Close the battery tray of a toy so that a child can handle the pack. Datum: tray rim z = 0, nose y = 0, y running back, x from the centre line, positive to the right as seen from the grip.

- Tray: 27.1 mm wide to y = 40.55, then a grip 29.8 wide to 45.2; 25.4 inside. Pilot holes for 1.4 screws: (0, 1.9), (±8, 43.4).
- Poles: metal clips, level with the rim, over the wall behind two notches in the nose. Notches at x = ±7.5, 5 wide, 1.5 deep. Contact leaves enter them from above, so keep these open.
- Leads run along both sides, 1.5 below the rim. A foam pad on the cell presses up lightly.
- Bay roof: z = 1.4 at its mouth (y = 40.6), falling to 0.97 at the nose. From x = 10.9 to 13.6 a groove runs the full length, at least 2.95 high. The bay's floor has no groove; at the mouth it lies at z = -12, 0.55 under the tray.

The pack must not rattle at the mouth or go in upside down. Falls of a metre. 100,000 a year; the mould gets no slide.

The roof leaves only 0.97 mm at the nose, so the lid is a plate of 0.85 mm and its three screws are countersunk. I mould it in polypropylene, which survives falls.

The plate follows the tray's outline and holds both clips down. It repeats the two notches, so the leaves can pass. Two lips reach 1 mm into the tray with 0.05 mm of play to each side. They locate the lid and end above the leads.

The bay is wider at its mouth than at its end, so the plate alone would rattle there. Two pads next to the grip rise to 0.15 mm under the roof, with 12 degree ramps that lead them in.

A rib at x = 12.1, 1 mm wide and 1.9 high, runs in the roof's groove. If the pack is upside down, the rib meets the edge of the bay's floor and stops it at the mouth. It starts 1.2 mm behind the nose, so the child notices at once. Plate, pads and rib lie in one mould half and the lips in the other.

The model, in build123d:

```python
"""Cassette lid."""

from functools import cache
from math import radians, tan
from build123d import *

wall = 0.85
mouth_z = 3.2
mouth_h = 13.4
contact_x = 7.5
tray_w = 27.1
tray_top = 15.2
tray_nose = 20
tray_round = 2.2
recess_w, recess_deep = 5, 1.5  # each pole lies this far back in its own notch, so that no coin or pin reaches both
grip_w = 29.8
grip_front = -20.55
grip_rear = -25.2
pad_x, pad_w, pad_len, pad_ramp, pad_play = 10.2, 1.6, 1.5, 12, 0.15  # ramped pads fill the bay's drafted mouth
key_x = 12.1
key_w = 1
key_h = 1.9
key_len = 11
cell_front = 15.4
lid_screws = ((0, 18.1), (8, -23.4), (-8, -23.4))
lid_lip_h = 1
clear_d = 1.6
sunk_head_d = 2.8


def outline(points, plane=Plane.XZ, rounds=()):
    """A polygon; rounds gives (corner, radius) pairs."""
    with BuildSketch(plane) as sketch:
        with BuildLine():
            Polyline(*points, close=True)
        make_face()
        for corner, radius in rounds:
            fillet(sketch.vertices().sort_by_distance((*points[corner], 0))[0], radius)
    return sketch.sketch


def oblong(x0, x1, y0, y1, z, radius=0):
    return outline([(x0, y0), (x1, y0), (x1, y1), (x0, y1)], Plane.XY.offset(z), [(k, radius) for k in range(4) if radius])


def cassette_plan(z):
    w, g = tray_w / 2, grip_w / 2
    return outline([(-g, grip_rear), (g, grip_rear), (g, grip_front), (w, grip_front), (w, tray_nose), (-w, tray_nose), (-w, grip_front), (-g, grip_front)],
                   Plane.XY.offset(z), [(0, 2.5), (1, 2.5), (4, tray_round + 0.2), (5, tray_round + 0.2)])


def recess(x, y, more, z):
    """The plan of a contact's notch, from y forward."""
    return oblong(x - recess_w / 2 - more, x + recess_w / 2 + more, y, tray_nose + 1, z)


def pad_edge(foot, crest):
    """A pad seen from its side, as (y, height): flat next to the grip, then a ramp that leads into the bay."""
    sunk = foot - 0.1 * (1 if crest > foot else -1)
    end = grip_front + pad_len
    return [(grip_front - 0.5, sunk), (grip_front - 0.5, crest), (end, crest), (end + abs(crest - sunk) / tan(radians(pad_ramp)), sunk)]


@cache
def make_cassette_lid():
    """Here the tray's rim lies at z = 15.2 and its nose at y = 20, and y runs forward, from grip to nose.
    Two lips locate the lid in the tray, clear of the cell; it holds down both contacts."""
    top, lip_x = tray_top + wall, tray_w / 2 - wall - 0.05
    with BuildPart() as part:
        extrude(cassette_plan(tray_top), wall, dir=(0, 0, 1))
        for side in (-1, 1):
            extrude(outline([(side * lip_x, tray_top), (side * lip_x, tray_top - lid_lip_h + 0.3), (side * (lip_x - 0.3), tray_top - lid_lip_h), (side * (lip_x - 0.8), tray_top - lid_lip_h),
                             (side * (lip_x - 0.8), tray_top)], Plane.XZ), cell_front, both=True)
            extrude(outline(pad_edge(top, mouth_z + mouth_h - pad_play), Plane.YZ.offset(side * (pad_x - 1))), pad_w / 2, both=True)
            extrude(recess(side * contact_x, tray_nose - recess_deep, 0, tray_top), wall, dir=(0, 0, 1), mode=Mode.SUBTRACT)
        key_front = tray_nose - 1.2
        extrude(outline([(key_front, top), (key_front, top + key_h), (key_front - key_len / 2, top + key_h), (key_front - key_len, top)], Plane.YZ.offset(key_x)), key_w / 2, both=True)
        with Locations(*[(*at, top) for at in lid_screws]):
            CounterSinkHole(clear_d / 2, sunk_head_d / 2, wall, counter_sink_angle=90)
    return part.part


result = make_cassette_lid()
```
